The flat sides of a small unmanned aircraft's nose are 2.5 mm ASA sheet. In the sun they get 30 K hotter than the frame, which puts about 5 MPa of compression into them, and they must not buckle. Design the stiffener that runs lengthwise along the inside, two to a side and 68 mm apart. Measured aft from the front of the bay, it has 296 mm before it meets a frame. The wall's inner face lies 110 mm from the aircraft's centre plane at the front, 122 mm at mid-length and 128 mm at the frame. From 108 mm aft, a payload floor reaches out to 88 mm from the centre plane. Forty-eight are needed a year.

Buckling is a matter of stiffness, so I stand a thin strip on edge against the wall. A section 4 mm thick and 18 mm deep has a second moment of 4 × 18³ / 12 = 1,944 mm⁴. The same strip laid flat would have 96 mm⁴.

Plywood expands far less than ASA, so it holds the wall instead of growing with it. It also bonds well along the 4 mm edge. I cut the piece by laser, which makes the curved edge as cheap as a straight one. The wall bulges about 3 mm beyond a straight line between its ends. The outer edge follows that curve, so the strip need not be bent into place. The inner edge runs parallel to it, 18 mm in.

The strip is 294 mm long and stops 1 mm short of the frame, so it cannot jam there. Its inner edge stays about 13 mm clear of the payload floor.

The model, in OpenSCAD:

```openscad
// Nose bay stringer.
//
// Stands on edge on a flat side, and ends 1 short of both limits of its bay.
// The bays left between stringers, floors and rails buckle at 8 MPa and more; 30 K of sun give 5.
// x runs aft from the spinner's tip: the front of the nose bay is at 420, 56 behind the firewall,
// and its frame at 716. z runs out from the centre plane, and y is the thickness.

$fn = 96;

BOND = 0.12;
HULL_WALL = 2.5;
HULL = [  // x, half width
    [125, 58], [160, 66], [190, 74], [215, 80], [240, 86], [275, 92],
    [352, 104], [470, 117], [580, 125], [690, 130], [770, 131], [900, 131],
    [1130, 124], [1340, 104], [1530, 82], [1700, 66], [1910, 55], [2170, 48],
    [2340, 44], [2500, 37], [2600, 28], [2710, 13], [2860, 9]];
NOSE_FRAME_X = 716;
SIDE_STRINGER = [4, 18];  // thickness and depth
NOSE_BAY = [420, NOSE_FRAME_X];  // from, to
EDGE_POINTS = 67;

function rate(k) = (HULL[k + 1][1] - HULL[k][1]) / (HULL[k + 1][0] - HULL[k][0]);

function slope(k) =
    k == 0 ? rate(0) :
    k == len(HULL) - 1 ? rate(k - 1) :
    let (p = rate(k - 1), q = rate(k))
    p * q > 0 ? 2 * p * q / (p + q) : 0;

// The half width at x, on a curve that passes through the rows and never overshoots them.
function faired(x) =
    let (
        k = max([for (i = [0 : len(HULL) - 2]) if (i == 0 || HULL[i][0] < x) i]),
        h = HULL[k + 1][0] - HULL[k][0],
        t = (x - HULL[k][0]) / h
    )
    (1 + 2 * t) * pow(1 - t, 2) * HULL[k][1]
    + t * pow(1 - t, 2) * h * slope(k)
    + t * t * (3 - 2 * t) * HULL[k + 1][1]
    + t * t * (t - 1) * h * slope(k + 1);

function steps(first, last, count) =
    [for (k = [0 : count - 1]) first + (last - first) * k / (count - 1)];

// The fuselage's half width at x, that far under its surface.
function hull_side(x, wall = 0) =
    faired(x) - wall * norm([1, (faired(x + 1) - faired(x - 1)) / 2]);

// Points [x, y] along the inside of the right side.
function inside_edge(first, last) =
    [for (x = steps(first, last, EDGE_POINTS)) [x, hull_side(x, HULL_WALL + BOND + 0.04)]];

// A sheet piece from its outline, upright and centred on the plane y = 0.
module flat(thickness) {
    rotate([90, 0, 0])
        linear_extrude(height = thickness, center = true)
            children();
}

module side_stringer(bay) {
    thickness = SIDE_STRINGER[0];
    deep = SIDE_STRINGER[1];
    edge = inside_edge(bay[0] + 1, bay[1] - 1);
    flat(thickness)
        polygon(concat(
            [for (p = edge) p - [0, deep]],
            [for (i = [len(edge) - 1 : -1 : 0]) edge[i]]
        ));
}

side_stringer(NOSE_BAY);
```
